Inside a glider's dry hull, an oil reservoir of up to 3.5 kg stands clear of the end cap, leaving room for a pump between them. Three of these distance pieces hold it, 120 a year in all. They stand 80 mm from the hull axis, 120° apart, and keep the cap's inner face and the reservoir's base 236 mm apart. An M6 stud rises 10 mm from the cap at one end; at the other, an M6 tie rod comes 10 mm through the base.

The hull usually lies level, so the reservoir overhangs with its centre some 300 mm from the cap; allow 3 g for handling. Near the cap, the surrounding bore has a radius of 89 mm.

Three stays between two stiff plates share the load as a frame. At 3 g the reservoir pulls sideways with 103 N, so each stay bends in an S with 34 N × 118 mm = 4 N m. The overhang adds 103 N × 182 mm = 18.7 N m about the stays' middle, which the three take as push and pull, 156 N at most in one. On Ø12 with an M6 hole in its end that is about 27 MPa in all, little for 6061-T6.

The thread sets the diameter more than the load does: Ø12 leaves 3 mm of wall round the M6, and 3 mm of air to the 89 mm bore. Each end is tapped 14 deep, so a stud or rod that enters 10 never bottoms and the faces can meet.

The S holds only while the joint at the cap stays shut, which takes some 2.4 kN in the stud, or 3 N m of tightening. Fingers put less than 1 N m on a smooth Ø12. The stay therefore has two milled flats for a spanner, 10 across and 10 long, at mid-length, where the S bends it least, and is tightened to 4 N m.

Length matters most, since three unequal stays would tilt the reservoir. The piece is therefore turned from bar and faced at both ends, with 0.5 chamfers to keep burrs off the seats. Both ends are alike, so it cannot be fitted the wrong way round.

The part in FreeCAD (millimetres):

```python
"""Tank stay."""

import FreeCAD as App
import Part
from FreeCAD import Vector

AFT_CAP_AT = 500
STAY_D = 12
TANK_AT = 736
PLUS_Z = Vector(0, 0, 1)
COARSE = {2: 0.4, 3: 0.5, 4: 0.7, 5: 0.8, 6: 1}


def tapped(d, depth):
    pitch = COARSE[d]
    core = round(d - pitch, 1) / 2
    drill_depth = depth + 2 * pitch
    thread = Part.makeCylinder(d / 2, depth)
    drilled = Part.makeCylinder(core, drill_depth - depth, Vector(0, 0, depth))
    point = Part.makeCone(core, 0, 0.6 * core, Vector(0, 0, drill_depth))
    return thread.multiFuse([drilled, point])


STAY_THREAD, TANK_STAY_L = 14, TANK_AT - AFT_CAP_AT
STAY_FLATS, STAY_FLATS_L = 10, 10  # across and along, for the spanner that tightens the stay on the cap


def stay_holes(length):
    hole = tapped(6, STAY_THREAD)
    return [hole, hole.mirror(Vector(0, 0, length / 2), PLUS_Z)]


length = TANK_STAY_L

rod = Part.makeCylinder(STAY_D / 2, length)
rod = rod.makeChamfer(0.5, [e for e in rod.Edges if isinstance(e.Curve, Part.Circle)])
for hole in stay_holes(length):
    rod = rod.cut(hole)
for side in (-1, 1):
    y = side * (STAY_FLATS + STAY_D) / 2
    corner = Vector(-STAY_D / 2, y - STAY_D / 2, (length - STAY_FLATS_L) / 2)
    rod = rod.cut(Part.makeBox(STAY_D, STAY_D, STAY_FLATS_L, corner))

result = rod
Part.show(result)
```
